Under the ceiling carriage of an X-ray tube hang a rope drum, its spring and a gear motor, and they need a cover that patients can look up at. It's fixed for good to the underside of a flat aluminium cover. Taking the axis of the eight-sided column as datum, that flat cover reaches from 240 mm left to 400 right and from 590 in front to 240 behind. The machinery hangs 125 mm below it, from 65 to 365 right and from 190 in front to 179 behind. The column is 156 mm across flats and passes through. A hose bracket, held by two screws, stands out 82 mm from the column; its top is 370 mm below the flat cover. For service, both covers must come down along the column together. Dry indoor air, no load but its own weight, 200 a year.

This is a folded tray in 1.5 mm aluminium, 570 x 485 mm and 178 deep. Aluminium keeps it near 2.5 kg, which matters because a technician holds it overhead, and 5052 folds without cracking at an inner radius of one thickness.

Placed round the machinery, it leaves 24 mm on the right, 34 behind and 51 below the spring, so cables can sag without touching. It extends to the left past the column, so the column comes out through the floor and not through a wall.

The column's opening repeats its eight-sided outline with 2 mm of gap all round. That's small enough to look closed and lets the covers slide down. The hose bracket doesn't fit through it and would stop them after 192 mm, so it's unscrewed first.

All four walls fold up from one laser-cut blank, leaving 2 mm slits at the corners. The rim has no flange: it's stitch-welded to the upper cover, and the pair is coated afterwards.

The part in CadQuery (millimetres):

```python
"""Lower cover. The origin is the middle of the floor's underside, with the walls up; the column's axis is 106 to the left of it (-x) and 28 behind (+y)."""

import cadquery as cq

SHEET = 1.5
LOWER_COVER, LOWER_COVER_AT = (570, 485, 178), (-109, 262)
COLUMN_X, COLUMN_Y = -215, 290
SECTION_W = (156, 130, 104, 78)
SECTION_CORNER = (26, 28, 20, 12)


def channel(plane, width, height, length, t):
    """A floor with two opposite walls, bent at an inner radius of one thickness."""
    w = width / 2
    return (
        cq.Workplane(plane)
        .moveTo(-w, height)
        .lineTo(-w, 2 * t)
        .tangentArcPoint((2 * t, -2 * t))
        .lineTo(w - 2 * t, 0)
        .tangentArcPoint((2 * t, 2 * t))
        .lineTo(w, height)
        .lineTo(w - t, height)
        .lineTo(w - t, 2 * t)
        .tangentArcPoint((-t, -t))
        .lineTo(-w + 2 * t, t)
        .tangentArcPoint((-t, t))
        .lineTo(-w + t, height)
        .close()
        .extrude(length / 2, both=True)
    )


def pan(size, t):
    """A sheet with walls folded up at a radius of one thickness; size is over all."""
    return channel("XZ", size[0], size[2], size[1] - 4 * t, t).union(
        channel("YZ", size[1], size[2], size[0] - 4 * t, t)
    )


def octagon(width, corner, height):
    return (
        cq.Workplane("XY")
        .rect(width, width)
        .extrude(height)
        .edges("|Z")
        .chamfer(corner)
        .edges("|Z")
        .fillet(2)
    )


opening = octagon(SECTION_W[0] + 4, SECTION_CORNER[0] + 1, SHEET).translate(
    (COLUMN_X - LOWER_COVER_AT[0], COLUMN_Y - LOWER_COVER_AT[1], 0)
)

result = pan(LOWER_COVER, SHEET).cut(opening)
```
